The main brush of a floor robot needs a core, 152 mm long, that holds two rubber blades and two bristle strips alternately at 90°. Each has a T-shaped foot along its whole length: 4 mm wide between radii of 6.2 and 8 mm, then a neck 2 mm wide out to 10.2 mm. Blades and strips are 151 mm long, and slide in from one end. At both ends a cap enters with a square plug, 8.95 mm across the flats and 8 mm long. The cap at the driven end passes on up to 0.15 N m at 1,200 rpm; the other runs free in a bearing. The core sees grit, hair and damp. Yearly need: 300,000.

The section is the same over the full length, so the core is an extruded ABS profile, sawn to 152 mm. A mould would need a core pin as long as the part and draft in every slot.

The profile is 20 mm across. Four T-slots follow the feet with 0.1 mm of play on each face. Over each foot, lips 1.8 mm thick at the neck and 1.7 mm at their roots keep blade and bristles from pulling out.

A 9 mm square bore takes the caps' plugs, so torque passes through flats and not through a bond alone. Between bore and slot floor 1.6 mm of wall remains: 6.1 − 4.5. The bore's corners have 0.8 mm radii and point between the slots, where the profile is thickest.

Extruded slots run straight. If the sweeping edge is to be a chevron, the blades must bring that shape themselves.

The model, in FreeCAD:

```python
"""Roller tube."""

import FreeCAD as App
import Part
from FreeCAD import Vector

TUBE_D = 20
TUBE_BORE = 9
TUBE_L = 152
FOOT_R, NECK_R, FOOT_W, NECK_W, SLOT_PLAY = 6.2, 8, 4, 2, 0.1  # T-shaped feet of the blades and bristle strips

Z = Vector(0, 0, 1)


def oblong(w, h, r, z0, z1):
    box = Part.makeBox(w, h, z1 - z0, Vector(-w / 2, -h / 2, z0))
    upright = [e for e in box.Edges if e.BoundBox.ZLength > (z1 - z0) / 2]
    return box.makeFillet(r, upright)


def foot_half(play=0):
    return [(FOOT_R - play, FOOT_W / 2 + play), (NECK_R + play, FOOT_W / 2 + play), (NECK_R + play, NECK_W / 2 + play), (TUBE_D / 2 + 0.2, NECK_W / 2 + play)]


def footed(z0, z1, play=0):
    """A T-shaped foot on the +x side of the roller."""
    outline = foot_half(play) + [(x, -y) for x, y in foot_half(play)[::-1]]
    points = [Vector(x, y, z0) for x, y in outline]
    face = Part.Face(Part.makePolygon(points + points[:1]))
    return face.extrude(Vector(0, 0, z1 - z0))


# an extrusion, so its four slots run straight
slot = footed(-TUBE_L / 2, TUBE_L / 2, play=SLOT_PLAY)
slots = [slot.rotated(Vector(0, 0, 0), Z, way) for way in range(0, 360, 90)]
tube = Part.makeCylinder(TUBE_D / 2, TUBE_L, Vector(0, 0, -TUBE_L / 2), Z)
tube = tube.cut(oblong(TUBE_BORE, TUBE_BORE, 0.8, -TUBE_L / 2, TUBE_L / 2))
for slot in slots:
    tube = tube.cut(slot)

result = tube.removeSplitter()
Part.show(result)
```
